A two-bladed folding propeller needs a top member to hold its blade pivots from above. From the shaft's axis, the pivots stand at 38 mm on each side. Each is a steel sleeve of 9.95 mm that must be held with little play, and each blade turns against a plastic washer 24 mm across that bears on this part. In the middle, the hub below offers a round boss of 38 mm with a 14 mm bore. Four M4 screws pass through the boss at 14.5 mm radius, at 45 degrees to the line of the pivots. Each blade pulls outward with 4 kN at top speed, and half of that comes to this part. It flies in rain, and weight matters. Quantity: 720 a year.

Two blades pull in opposite directions, so the part is mainly a flat tie from pivot to pivot. It is laser-cut from 3 mm 7075 sheet and anodised.

Ends 26 mm wide, reaching 51 mm out, back the 24 mm washers all round. The middle widens to the 38 mm boss, with 8 mm fillets between.

At a pivot the net section is (26 - 10) x 3 = 48 mm², so 2 kN gives 42 MPa. The sleeve bears on its hole with 2000 / (10 x 3) = 67 MPa. Both are low for this alloy, which leaves room for the stress peak at the hole and for repeated starts.

A laser-cut edge is too rough and tapered for the sleeves, so those two holes are cut small and reamed to 10 mm in a jig. There is also an 8 x 7 mm slot between the middle and each pivot, from 17 to 25 mm out from the shaft's axis. The washer begins at 38 - 12 = 26 mm, so the slot stays 1 mm clear of it. A slot 12 mm long from the same start would end at 29 mm; 3 mm of it would lie over the washer, and its edge could mark the plastic.

CAD program (FreeCAD, mm):

```python
"""Blade plate."""

import math
import FreeCAD as App
import Part
from FreeCAD import Vector


def sin(degrees):
    return math.sin(math.radians(degrees))


def cos(degrees):
    return math.cos(math.radians(degrees))


def polar(radius, degrees):
    return radius * cos(degrees), radius * sin(degrees)


CLEAR = {3: 3.4, 4: 4.5, 5: 5.5, 6: 6.6}
BLADE_PIVOT = 38
HUB_L = 102
HUB_W = 26
HUB_BOSS_D = 38
HUB_BORE = 14
PLATE_T = 3
HUB_SCREWS = [polar(14.5, a) for a in range(45, 360, 90)]
BLADE_SLEEVE_D = 10


def slot(length, width, x=0):
    r = width / 2
    c = length / 2 - r
    edges = [
        Part.LineSegment(Vector(x - c, -r, 0), Vector(x + c, -r, 0)).toShape(),
        Part.Arc(Vector(x + c, -r, 0), Vector(x + c + r, 0, 0), Vector(x + c, r, 0)).toShape(),
        Part.LineSegment(Vector(x + c, r, 0), Vector(x - c, r, 0)).toShape(),
        Part.Arc(Vector(x - c, r, 0), Vector(x - c - r, 0, 0), Vector(x - c, -r, 0)).toShape(),
    ]
    return Part.Face(Part.Wire(edges)).extrude(Vector(0, 0, PLATE_T))


def inside_corners(shape, radius):
    """The upright edges of a plate that lie on a circle about its origin."""
    return [
        e for e in shape.Edges
        if e.BoundBox.ZLength > PLATE_T / 2
        and abs(math.hypot(e.CenterOfMass.x, e.CenterOfMass.y) - radius) < 1e-4
        and abs(e.CenterOfMass.y) > 1e-4
    ]


def hub_outline():
    s = slot(HUB_L, HUB_W).fuse(Part.makeCylinder(HUB_BOSS_D / 2, PLATE_T)).removeSplitter()
    return s.makeFillet(8, inside_corners(s, HUB_BOSS_D / 2))


def make_blade_plate():
    holes = [Part.makeCylinder(HUB_BORE / 2, PLATE_T)]
    for x, y in HUB_SCREWS:
        holes.append(Part.makeCylinder(CLEAR[4] / 2, PLATE_T, Vector(x, y, 0)))
    for x in (-BLADE_PIVOT, BLADE_PIVOT):
        holes.append(Part.makeCylinder(BLADE_SLEEVE_D / 2, PLATE_T, Vector(x, 0, 0)))
    for x in (-21, 21):  # these slots end 1 mm short of the blades' washers
        holes.append(slot(8, 7, x))
    return hub_outline().cut(holes)


result = make_blade_plate()
Part.show(result)
```
